Design the part that stands a 51 kg line reactor on a cabinet floor. One runs along the front of the core and one along the rear, and each bears half the weight, 250 N.

Heights are from the floor, and distances out are from the core's clamping face.

- Three M8 core bolts clamp it, 33.5 mm up, at the middle and 122 mm to either side. Each runs in an insulating sleeve of 12 mm outside diameter, which enters or passes through this part.
- It lies against three flat steel straps, 61 mm wide, centred on the bolts.
- Floor bolts are M10 or M12, at 117 or 183 mm centres across, 57.5 mm out, give or take 5 mm.
- The floor may bear it only at those bolts.
- An earth lug connects to it, and it must earth the straps.
- Room: 305 mm long, 105 mm out and 70 mm high, where the coil leads pass over.
- Indoors, in a ventilated cabinet.
- 2,400 are needed a year.

An angle does both jobs: an upright for the core bolts and a flange on the floor. It is laser-cut from 3 mm S235 sheet and bent once on a 3 mm radius, which needs no tool of its own at 2,400 a year.

If the floor bears only at its bolts, at most 62.5 mm out, the bend sees 250 N × 61 mm over a section modulus of 302 × 3² / 6 = 453 mm³. That is 34 MPa, against a yield of 235 MPa.

The flange points outward, where the floor bolts are. Four slots, at 117 and 183 mm centres, serve both patterns, and an inner one, left bare, also takes the earth lug. Each is 24 x 13.5 mm, long from front to back, so an M12 bolt can sit 6 mm either way of its centre, 58 mm out. The flange is 76 mm wide and leaves 6 mm of steel beyond them.

The upright has 13 mm holes, which clear the sleeves by 0.5 mm all round. At 57 mm high it stays at least 13 mm below the leads. Paint keeps off rust; the earth patches and clamping faces are masked so that they conduct.

The part in CadQuery (millimetres):

```python
"""Foot. Each foot takes its own earth lug at a bare inner slot, and earths the straps that it clamps."""

import cadquery as cq

STRIP = 61
PITCH = 2 * STRIP
LEGS = (-PITCH, 0, PITCH)
CORE_BOTTOM = 3
LOW_BOLT = CORE_BOTTOM + STRIP / 2
SLEEVE_HOLE = 13  # in straps and feet
PLATE = 3  # thickness and inside bend radius
FOOT_LENGTH = 302
FOOT_HEIGHT = 57
FOOT_WIDTH = 76
FOOT_SLOT = (24, 13.5)  # for M10 or M12 floor bolts
FOOT_SLOT_OUT = 58
FOOT_SLOT_X = (-91.5, -58.5, 58.5, 91.5)  # 7.2 and 4.6 inch mounting centres


def angle(width, height, t):
    """Section of a plate that is bent square on a radius of its thickness, the heel at the origin."""
    return (
        cq.Workplane("YZ")
        .moveTo(2 * t, 0)
        .lineTo(width, 0)
        .lineTo(width, t)
        .lineTo(2 * t, t)
        .tangentArcPoint((t, 2 * t), relative=False)
        .lineTo(t, height)
        .lineTo(0, height)
        .lineTo(0, 2 * t)
        .tangentArcPoint((2 * t, 0), relative=False)
        .close()
    )


foot = angle(FOOT_WIDTH, FOOT_HEIGHT, PLATE).extrude(FOOT_LENGTH / 2, both=True)

slots = (
    cq.Workplane("XY")
    .pushPoints([(x, FOOT_SLOT_OUT) for x in FOOT_SLOT_X])
    .slot2D(*FOOT_SLOT, angle=90)
    .extrude(PLATE)
)
holes = (
    cq.Workplane("XZ")
    .pushPoints([(x, LOW_BOLT) for x in LEGS])
    .circle(SLEEVE_HOLE / 2)
    .extrude(-PLATE)
)

result = foot.cut(slots).cut(holes)
```
